This part closes the front of a servo motor, carries its front bearing and bolts it to the machine. Distances run rearwards from the mounting face.

- Machine: pilot 50 j6, 2.5 mm high; flange 82 mm square; four M6 screws on a 95 mm circle, on the diagonals.
- Shaft seal 16 x 28 x 7, pressed in from the front, at 0.3 to 7.3 mm.
- Bearing 6203 (40 mm outside, 12 wide) from 11 to 23 mm, free to slide. A wave spring, 1.9 mm high as fitted, and a 28 x 39.8 x 0.5 shim lie before it.
- Housing: starts at 8 mm, bore 72.5 mm, sealed by a 69 x 2 O-ring.
- Four steel bushes, M6 x 0.75 outside and 8 mm long, at (±36, ±23); 3.2 mm of each stands into the housing. Each is pulled with up to 4,400 N when the motor is warm.
- The winding's insulation starts at 26 mm.
- Loads: 480 N across the bearing, 11.3 N m about the axis.
- Oil in front; 4,000 a year.

Most of this body is web and wall, which at 4,000 a year suits a die casting in A380, with 0.5 mm of stock on the turned faces.

The mounting plate is 8 mm thick at the rim, where screws and bushes pull. Between bearing hub and spigot it is cored down to 3 mm, and eight ribs carry the bearing's 480 N across. Coring round the seal and under the housing avoids thick, porous lumps. The shim bridges the groove round the seal and gives the wave spring a hard, even seat.

The hub's wall is about 3 mm and ends at 23 mm, clear of the winding. The 8 mm spigot is 0.04 mm smaller than the housing's bore and carries the O-ring in its middle. The bush holes are blind: 0.8 mm of metal closes them towards the machine. They must be finished with a flat-bottomed drill, since the point of a 140° drill would reach 0.95 mm deeper and break through.

Pilot and bearing seat are turned from opposite sides, so their run-out must be checked. Our lathe may leave the pilot 0.002 mm below j6.

The part in CadQuery (millimetres):

```python
"""Front shield."""

import math
import cadquery as cq

FLANGE, FLANGE_T, FLANGE_R = 82, 8, 8
PILOT_D, PILOT_H, RECESS_D = 50, 2.5, 40.5
BOLT_CIRCLE, BOLT_HOLE = 95, 6.6
STOCK = 0.5
DRAFT = 1.5
CORE_DRAFT = 3
LEAD = 0.5  # lead-in chamfer
SPIGOT_PLAY = 0.04  # off the diameter of a centring spigot
FRONT_BEARING, FRONT_BEARING_AT = (17, 40, 12, 24.4), 11  # 6203, clearance C3
SEAL_D = 28
SEAL_SEAT = 7.3
SEAL_STOP_D = 25
WAVE_H = 1.9
SHIM_T = 0.5
FRONT_RING = (69, 2)
SQUEEZE, GROOVE_W = 0.2, 1.35  # of an O-ring's cord
FRONT_SEAT = 72.5
SPIGOT_L, RING_BACK = 8, 4  # spigots in the housing, and the middle of their O-rings
TIE_SPOTS = [(x, y) for x in (-36, 36) for y in (-23, 23)]
BUSH_D = 6
BUSH_TAP, BUSH_CORE, BUSH_DRILL = 6, 5.2, 7.2  # their holes in the flange
FRONT_HUB_D, FRONT_ROOM_D, FRONT_WEB, WEB_RIB = 46.5, 65, 3, 2.5
SEAL_CORING, RIM_CORING_R, RIM_CORING_W, BUSH_LAND = (32, 36.4), 38.15, 2.2, 10  # cored out round the seal and under the housing, to so many degrees from each bush


def broken(outline):
    """A turned outline with its chamfers cut: plain corners (diameter, z)."""
    corners = []
    for k, (d, z, *edge) in enumerate(outline):
        for other in (outline[k - 1], outline[(k + 1) % len(outline)]) if edge else ():
            share = edge[0] / math.hypot((other[0] - d) / 2, other[1] - z)
            corners.append((d + (other[0] - d) * share, z + (other[1] - z) * share))
        if not edge:
            corners.append((d, z))
    return corners


def section(*outline):
    """Half of a turned section, revolved about z."""
    half = cq.Workplane("XZ").polyline([(d / 2, z) for d, z in broken(outline)]).close()
    return half.revolve(360, (0, 0, 0), (0, 1, 0))


def ring_groove(seat, ring, middle):
    """Root diameter and the two flanks of an O-ring's groove in a spigot."""
    cord = ring[1]
    return seat - 2 * cord * (1 - SQUEEZE), middle - cord * GROOVE_W / 2, middle + cord * GROOVE_W / 2


def groove_section(root, z0, z1):
    return section((root, z0), (root + 5, z0), (root + 5, z1), (root, z1))


def polar(radius, angle):
    return radius * math.cos(math.radians(angle)), radius * math.sin(math.radians(angle))


def slot_arc(plane, radius, width, first, last):
    """Add a round-ended slot along an arc about the origin."""
    r0, r1, middle = radius - width / 2, radius + width / 2, (first + last) / 2
    cap = math.degrees(width / 2 / radius)
    (x0, y0), (x1, y1) = polar(radius, first), polar(radius, last)
    (u0, v0), (u1, v1) = polar(width / 2, first - 90), polar(width / 2, last + 90)
    return (
        plane.moveTo(*polar(r1, first))
        .threePointArc(polar(r1, middle), polar(r1, last))
        .threePointArc((x1 + u1, y1 + v1), polar(r0, last))
        .threePointArc(polar(r0, middle), polar(r0, first))
        .threePointArc((x0 + u0, y0 + v0), polar(r1, first))
        .close()
    )


SWING_D = 2 * FLANGE * 0.75  # clears the corners of the square pieces
SHIM_AT, FRONT_HUB_END = FRONT_BEARING_AT - WAVE_H - SHIM_T, FRONT_BEARING_AT + FRONT_BEARING[2]
PILOT_FACE = [(SWING_D, 0), (PILOT_D, 0), (PILOT_D, -PILOT_H, LEAD), (RECESS_D, -PILOT_H, 0.2), (RECESS_D, 0), (SEAL_D, 0, 0.3), (SEAL_D, SEAL_SEAT), (SEAL_STOP_D, SEAL_SEAT)]
FRONT_SPIGOT = [(SWING_D, FLANGE_T), (FRONT_SEAT - SPIGOT_PLAY, FLANGE_T), (FRONT_SEAT - SPIGOT_PLAY, FLANGE_T + SPIGOT_L, LEAD), (FRONT_ROOM_D - 4, FLANGE_T + SPIGOT_L)]
FRONT_HUB_BORE = [(FRONT_HUB_D + 4, FRONT_HUB_END), (FRONT_BEARING[1], FRONT_HUB_END, LEAD), (FRONT_BEARING[1], SHIM_AT), (SEAL_STOP_D, SHIM_AT), (SEAL_STOP_D, SEAL_SEAT)]
FRONT_GROOVE = ring_groove(FRONT_SEAT, FRONT_RING, FLANGE_T + RING_BACK)


def front_shield_casting():
    back, spigot, hub, s = FLANGE_T + STOCK, FLANGE_T + SPIGOT_L + STOCK, FRONT_HUB_END + STOCK, 2 * STOCK
    (inner, outer), bushes = SEAL_CORING, sorted(math.degrees(math.atan2(y, x)) for x, y in TIE_SPOTS)
    casting = (
        cq.Workplane("XY", origin=(0, 0, back))
        .placeSketch(cq.Sketch().rect(FLANGE, FLANGE).vertices().fillet(FLANGE_R))
        .extrude(-(back + STOCK), taper=DRAFT)
        .faces("<Z").edges().chamfer(STOCK + 0.3)
        .union(section((0, -PILOT_H - STOCK), (PILOT_D + s, -PILOT_H - STOCK), (PILOT_D + s + 0.3, 0), (0, 0)))
        .union(section((0, back), (FRONT_SEAT + s + 0.5, back), (FRONT_SEAT + s, spigot), (0, spigot)))
        .cut(section((FRONT_HUB_D, spigot), (FRONT_HUB_D + 1.2, FRONT_WEB, 1.2), (FRONT_ROOM_D - 1.2, FRONT_WEB, 1.2), (FRONT_ROOM_D, spigot)))
        .union(section((0, spigot), (FRONT_HUB_D, spigot), (FRONT_HUB_D - 0.6, hub), (0, hub)))
    )
    ribs = (  # ribs from hub to spigot
        cq.Workplane("XY", origin=(0, 0, FRONT_WEB - 1))
        .polarArray((FRONT_HUB_D + FRONT_ROOM_D) / 4, 0, 360, 8)
        .rect((FRONT_ROOM_D - FRONT_HUB_D) / 2 + 4, WEB_RIB + 0.5)
        .extrude(SPIGOT_L + 2, taper=CORE_DRAFT)
    )
    casting = casting.union(ribs).cut(
        section((inner - 0.3, SHIM_AT + STOCK), (inner + 0.3, FRONT_WEB, 0.3), (outer - 0.3, FRONT_WEB, 0.3), (outer + 0.3, SHIM_AT + STOCK))
    )
    rim = cq.Workplane("XY", origin=(0, 0, back))
    for first, last in zip(bushes, [*bushes[1:], bushes[0] + 360]):
        rim = slot_arc(rim, RIM_CORING_R, RIM_CORING_W, first + BUSH_LAND, last - BUSH_LAND)
    casting = casting.cut(rim.extrude(FRONT_WEB - back, taper=CORE_DRAFT))
    cores = (
        cq.Workplane("XY", origin=(0, 0, back))
        .pushPoints(TIE_SPOTS).circle(BUSH_CORE / 2 - 0.3)  # cored for the bushes
        .pushPoints([(y, x) for x, y in TIE_SPOTS]).circle(2.2)  # and to lighten the plate
        .extrude(-BUSH_TAP, taper=CORE_DRAFT)
    )
    bore = section((0, -PILOT_H - STOCK), (RECESS_D - s, -PILOT_H - STOCK), (RECESS_D - s - 0.3, -STOCK), (SEAL_D - s + 0.2, -STOCK), (SEAL_D - s - 0.5, SEAL_SEAT - STOCK), (SEAL_STOP_D - s, SEAL_SEAT - STOCK),
                   (SEAL_STOP_D - s - 0.3, SHIM_AT + STOCK), (FRONT_BEARING[1] - s - 0.7, SHIM_AT + STOCK), (FRONT_BEARING[1] - s + 0.4, hub), (0, hub))
    mounting = (  # cored for the mounting holes
        cq.Workplane("XY", origin=(0, 0, -STOCK))
        .polarArray(BOLT_CIRCLE / 2, 45, 360, 4)
        .circle(BOLT_HOLE / 2 - 0.25)
        .extrude(back + STOCK, taper=CORE_DRAFT)
    )
    return casting.cut(cores).cut(bore).cut(mounting)


shield = (
    front_shield_casting()
    .cut(section(*PILOT_FACE, (0, SEAL_SEAT), (0, -10), (SWING_D, -10)))
    .cut(section(*FRONT_SPIGOT, (FRONT_ROOM_D - 4, 30), (SWING_D, 30)))
    .cut(section(*FRONT_HUB_BORE, (0, SEAL_SEAT), (0, 30), (FRONT_HUB_D + 4, 30)))
    .cut(groove_section(*FRONT_GROOVE))
    .copyWorkplane(cq.Workplane("XY", origin=(0, 0, FLANGE_T)))
    .polarArray(BOLT_CIRCLE / 2, 45, 360, 4)
    .hole(BOLT_HOLE)
    .pushPoints(TIE_SPOTS)
    .cboreHole(BUSH_CORE, BUSH_D, BUSH_TAP, BUSH_DRILL)  # M6 x 0.75
)

result = shield
```
